- Needed: the piece that closes a joint motor and carries the rotor's rear bearing.
- Datum: the rim face of the motor's carrier, z = 0, positive away from the motor. The rim runs from 100.05 to 111.7 mm in diameter.
- The rim has three M3 threads at radius 53 mm, at 110, 235 and 342°. Two 3 mm dowels rise from it on the same circle at 135 and 306° and must pass.
- Bearing: 52 mm outside, z −6 to +1; its outer ring must be free to slide.
- A wave spring, 45.6 to 51.6 mm in diameter, sits behind that ring in a 1 mm gap and pushes with 257 N.
- Windings end at z −2.2, between 77.6 and 95 mm in diameter. Three motor leads leave them at −40°, radius 46.6 mm.
- Inside the windings turns the rotor's drum, 73.8 mm across; it ends at z −8.2.
- A 44 mm brake hub turns in the middle from z +2.4.
- Other brake parts start at z +6.7.
- Quantity: 3,000 a year.

The shield must centre the bearing on the carrier, so both seats are turned in one piece of 6061-T6.

A pilot of 100 mm enters the carrier by 1.2 mm with 0.05 mm of play, and stays 1 mm off the windings. Outside it, a 3 mm plate, 111.8 mm across, lies on the rim.

The bearing's bore is 52.03 mm, so the outer ring slides under the spring. It is longer than the plate is thick, so a 57 mm boss carries it down inside the windings, where there is room. A lip 1 mm thick closes the bore and takes the spring's 257 N. Its 46 mm opening leaves 1 mm round the brake hub.

Five 3.2 mm holes pass the three screws and two dowels. The pilot does the centring, so the holes can be loose. A 10 mm slot, open to the rim, lets the leads lie in from the side before they are plugged.

CAD program (build123d, mm):

```python
"""Large end shield."""

import math
from collections import namedtuple
from types import SimpleNamespace
from build123d import *

PITCH = {2: 0.4, 2.5: 0.45, 3: 0.5, 4: 0.7, 5: 0.8, 6: 1, 8: 1.25}
HEAD = {2: 3.8, 2.5: 4.5, 3: 5.5, 4: 7, 5: 8.5, 6: 10, 8: 13}
SEAM_SLANT = 10
BAND = 1.3
GLIDE = 2
GEAR_RATIO = 100
GEAR_EFFICIENCY = 0.7
O_RING_SQUEEZE = 0.25
BEARING_WIDTH = 7
SEAL_WIDTH = 4
WAVE_GAP = 1
CLUTCH_GAP = 1.3
RETAINER = 1.1
RETAINER_LAND = 1.3
PRELOAD_RING = 0.8
LINING = 0.5
BRAKE_RING = 1.5
BRAKE_PLATE = 3
SOLENOID_D = 12
LEAD_ANGLE = -40
LEAD_NOTCH = 10
BRAKE_POST = 8
BOARD_POST = 3
BUS_NOTCH = 7
ENCODER_RING = 2
ENCODER_SETTING = 0.6
ENCODER_CHIP = 0.9
RING_GAP = 0.5
HALL_ROWS = 3.6  # from the master track to the nonius track of the iC-MU and iC-MU150
DISC_SKIRT = (1.2, 1.5)
DOWN = (Align.CENTER, Align.CENTER, Align.MAX)


def sin(angle):
    return math.sin(math.radians(angle))


def cos(angle):
    return math.cos(math.radians(angle))


def tan(angle):
    return math.tan(math.radians(angle))


Wave = namedtuple("Wave", "width strip waves squeeze")


def joint_size(**given):
    """One size of joint module with its levels. Its frame: z along the axis, away from the motor; the brief's datum, the carrier's rim face, is at z = 41.2 (shield_z). Angles count from x."""
    s = SimpleNamespace(**given)
    s.port_r = s.r - 0.5
    s.mouth_r = s.r - s.wall
    s.mouth_z = s.neck + GLIDE - s.out
    s.collar_z = s.neck - s.out - (0 if s.clamp_screw else 0.3)
    s.seam = round(s.r + 3 - s.r * tan(SEAM_SLANT))
    s.roller_z = s.flange - s.out
    s.cup_z = s.roller_z + s.roller_width
    s.spline_z = s.cup_z + s.cup_drop
    s.support_z = s.spline_z + s.spline_width
    s.front_z = s.support_z + SEAL_WIDTH + 1.2
    s.floor_z = s.support_z + s.floor
    s.stack_z = s.floor_z + 1.2 + s.overhang
    s.winding_top = s.stack_z + s.stack + s.overhang
    s.shield_z = s.winding_top + 2.2
    s.shield_top = s.shield_z + 3
    s.rear_z = s.shield_top - 1 - WAVE_GAP - BEARING_WIDTH
    s.hub_z = s.shield_top - 0.6
    s.retainer_z = s.hub_z + RETAINER_LAND + s.lift
    s.spring_z = s.retainer_z + RETAINER
    s.preload_z = s.spring_z + CLUTCH_GAP
    s.star_z = s.preload_z + PRELOAD_RING + LINING
    s.clutch_top = s.star_z + BRAKE_RING + LINING
    s.plate_z = s.shield_top + BRAKE_POST + s.lift
    s.board_z = s.plate_z + BRAKE_PLATE + BOARD_POST
    s.ring_z = s.board_z - ENCODER_CHIP - RING_GAP - ENCODER_RING
    s.hub_top = s.ring_z - ENCODER_SETTING
    s.steady_z = s.hub_top - 0.2 - s.steady[2]
    s.hall_r = s.nonius[0] * s.nonius[1] / math.pi - HALL_ROWS / 2
    s.disc_r = s.disc_seat / 2 + DISC_SKIRT[0]
    s.pin_r = s.disc_r + 0.8 + SOLENOID_D / 2
    s.web_r = s.gear * 1.27 + 0.9
    s.gland_r = s.o_ring[0] / 2 + s.o_ring[1]
    s.gland = s.o_ring[1] * (1 - O_RING_SQUEEZE)
    s.post_r = (s.support_d + s.stator_d) / 4
    s.plate_r = s.support_d / 2
    s.tie_x = s.plate_r - BUS_NOTCH - 4
    s.hub_r = s.journal / 2 + 2
    s.lead_r = s.stator_d / 2 - s.stator_rim - 1.3
    s.seal_d = s.journal + 7
    s.race_d = s.journal + 12
    s.rotor_wave_d = s.race_d - 0.4 - s.rotor_wave.width
    s.clutch_wave_d = 2 * s.hub_r + 0.6 + s.clutch_wave.width
    s.rated = min(round(s.motor_torque * GEAR_RATIO * GEAR_EFFICIENCY), s.gear_limit)
    s.phase_amps = round(s.rated / (GEAR_RATIO * GEAR_EFFICIENCY * s.torque_constant), 1)
    if s.clamp_screw:
        s.clamp_r = s.r - BAND
        s.clamp_screw_r = s.clamp_r - HEAD[s.clamp_screw] / 2 - 1.2
        s.rim_r = round(s.clamp_screw_r - HEAD[s.clamp_screw] / 2 - 1.6)
    return s


LARGE = joint_size(
    name="Large", r=74.5, out=89, port=87, top=88, neck=7, blend=4,
    cap_round=10, cap_wall=2.5, cap_screw=4, cap_circle=137, cap_angles=(33, 96, -96, -33),
    wall=5, clamp_screw=5, flange=15, recess=6, tube_d=26, tube_bore=22, board_d=122,
    roller_d=112, roller_width=22.5, roller_circle=80, flange_circle=56, flange_screw=(8, 25),
    gear=32, spline_d=110, spline_width=14, gear_circle=100, gear_screw=(5, 60), cup_drop=23.8,
    boss_d=52, boss=6.8, cup_circle=40, cup_screws=8, cup_screw=(8, 20), cam_hub=6.2, nose=34, journal=40,
    cup_pin=(4, 10), cup_pins=4, cup_pin_circle=40,
    stator_d=100, stator_bore=75, stator_rim=2.5, stack=28, overhang=6, slots=24, rotor_bore=62,
    support_d=112, floor=11.5, post=3, gear_dowel=(5, 45), keeper=25, o_ring=(86, 1.5),
    nonius=(64, 1.28, 55), disc_seat=64, steady=(25, 37, 7), lift=3, flange_pin=(6, 16), pin_circle=66,
    post_angles=(20, 155, 246), stand_angles=(110, 235, 342), peg_angles=(135, 306), peg=28, seat_angles=(62, 120, 240, 298),
    rotor_wave=Wave(3, 0.6, 5, 0.85), clutch_wave=Wave(3, 0.6, 5, 0.8),
    gear_kind="high-torque ", gear_limit=280, peak=330, speed=120, motor_torque=4.3, motor_peak=12, torque_constant=0.24,
    bus_amps=24, phase_wire="AWG14 PTFE", lead_length=42, bus_tail=27, shaft_tail=29, bus_notch=20, bundle=7.2,
    shaft_socket=(-51, 0), port_socket=(28, 43), motor_socket=(-3, -43.5),
    grams=dict(spline=445, cup=178, cam=230, outer=720, inner=700, stack=475, windings=370, rotor=250),
)
Holes = namedtuple("Holes", "name places d depth kind through head cone pitch", defaults=("plain", False, None, 0, None))


def polar(r, angle):
    return r * cos(angle), r * sin(angle)


def at_angles(r, angles, z=0, turn=Location()):
    return [Pos(*polar(r, a), z) * turn for a in angles]


def tap_drill(holes):
    """Diameter and depth of the hole under a thread."""
    pitch = holes.pitch or PITCH[holes.d]
    return round(holes.d - pitch, 2), holes.depth + (0 if holes.through else round(1.5 * pitch + 0.1, 1))


def drill(*patterns):
    for holes in patterns:
        with Locations(*holes.places):
            Cylinder(holes.d / 2, holes.depth, align=DOWN, mode=Mode.SUBTRACT)
            if holes.kind == "tap" and not holes.through:
                d, depth = tap_drill(holes)
                Cylinder(d / 2, depth, align=DOWN, mode=Mode.SUBTRACT)
            if holes.head:
                Cylinder(holes.head[0] / 2, holes.head[1], align=DOWN, mode=Mode.SUBTRACT)
            if holes.cone:
                Cone(holes.d / 2, holes.cone / 2, (holes.cone - holes.d) / 2, align=DOWN, mode=Mode.SUBTRACT)


def corners(profile):
    """The points of an outline whose corners are (r, z) or (r, z, chamfer)."""
    points = []
    for k, (r, z, *cut) in enumerate(profile):
        for other in (profile[k - 1], profile[(k + 1) % len(profile)]) if cut else ():
            share = cut[0] / math.dist((r, z), other[:2])
            points.append((r + (other[0] - r) * share, z + (other[1] - z) * share))
        if not cut:
            points.append((r, z))
    return points


def outline(points, plane=Plane.XY):
    with BuildSketch(plane, mode=Mode.PRIVATE) as sketch:
        with BuildLine():
            Polyline(*corners(points), close=True)
        make_face()
    return sketch.sketch


def turned(profile, mode=Mode.ADD, axis=Axis.Z):
    """Revolves a profile of (radius, length along the axis)."""
    plane = Plane.XZ if axis == Axis.Z else Plane.ZX
    revolve(outline(profile, plane), axis=axis, mode=mode)


def end_shield_profile(s):
    pilot, boss, lip = s.stator_d / 2, s.race_d / 2 + 2.5, s.shield_top - 1
    return [
        (s.race_d / 2 + 0.015, s.rear_z, 0.4), (boss, s.rear_z), (boss, s.shield_z - 1.2), (pilot, s.shield_z - 1.2, 0.4), (pilot, s.shield_z),
        (s.support_d / 2 - 0.1, s.shield_z), (s.support_d / 2 - 0.1, s.shield_top, 0.3), (s.race_d / 2 - 3, s.shield_top), (s.race_d / 2 - 3, lip), (s.race_d / 2 + 0.015, lip),
    ]


def end_shield_holes(s):
    return Holes("screws and dowels", at_angles(s.post_r, s.stand_angles + s.peg_angles, s.shield_top), s.post + 0.2, s.shield_top - s.shield_z, through=True)


def lead_notch(s, shift=0):
    """The way out for the motor's leads, open to the rim."""
    with BuildSketch(mode=Mode.PRIVATE) as notch:
        with Locations(Rot(0, 0, LEAD_ANGLE) * Pos(s.lead_r + shift + 10, 0)):
            SlotCenterToCenter(20, LEAD_NOTCH)
    return notch.sketch


s = LARGE

with BuildPart() as shield:
    turned(end_shield_profile(s))
    drill(end_shield_holes(s))
    extrude(lead_notch(s), amount=s.shield_top, mode=Mode.SUBTRACT)

result = shield.part
```
